- Corner leg of a steel frame that a robot carries as a test load, and that stands on the floor when it is not in use.
- Datum: the underside of the frame's top plate, to which the leg is welded.
- Two rails of 100 mm square tube meet the leg at right angles, directly under the plate, and their outer sides should lie flush with its outer faces.
- Two ties of 60 mm square tube meet it with their centres 205 mm below the datum.
- Lift-truck forks 40 mm thick must pass under the ties.
- The whole frame weighs about 88 kg, and weight is welcome.
- For 60 frames a year, 240 legs.

The length follows from the forks. The ties end 205 + 30 = 235 mm below the plate, so a 290 mm leg leaves 55 mm to the floor for 40 mm forks.

I choose 100 mm square tube, because the rails then meet it face to face and lie flush outside. The smaller ties land on its flat sides with room for a weld.

Strength does not decide the 4 mm wall: a quarter of 88 kg is 216 N on about 1,495 mm², or 0.14 MPa. The leg adds 3.4 kg, which is useful in a test load.

S235 tube welds readily and needs only two square saw cuts, with no holes or end plates. It is painted with the finished frame.

The model, in CadQuery:

```python
"""Load leg. Z is 0 at its foot and points up; the underside of the top plate is at Z 290."""

import cadquery as cq

LOAD_TUBE = 100
LOAD_WALL = 4
LOAD_LEG = 290
side = LOAD_TUBE
length = LOAD_LEG

bore = (
    cq.Workplane("XY")
    .rect(side - 2 * LOAD_WALL, side - 2 * LOAD_WALL)
    .extrude(length)
    .edges("|Z")
    .fillet(LOAD_WALL)
)

tube = (
    cq.Workplane("XY")
    .rect(side, side)
    .extrude(length)
    .edges("|Z")
    .fillet(2 * LOAD_WALL)
    .cut(bore)
)

result = tube
```
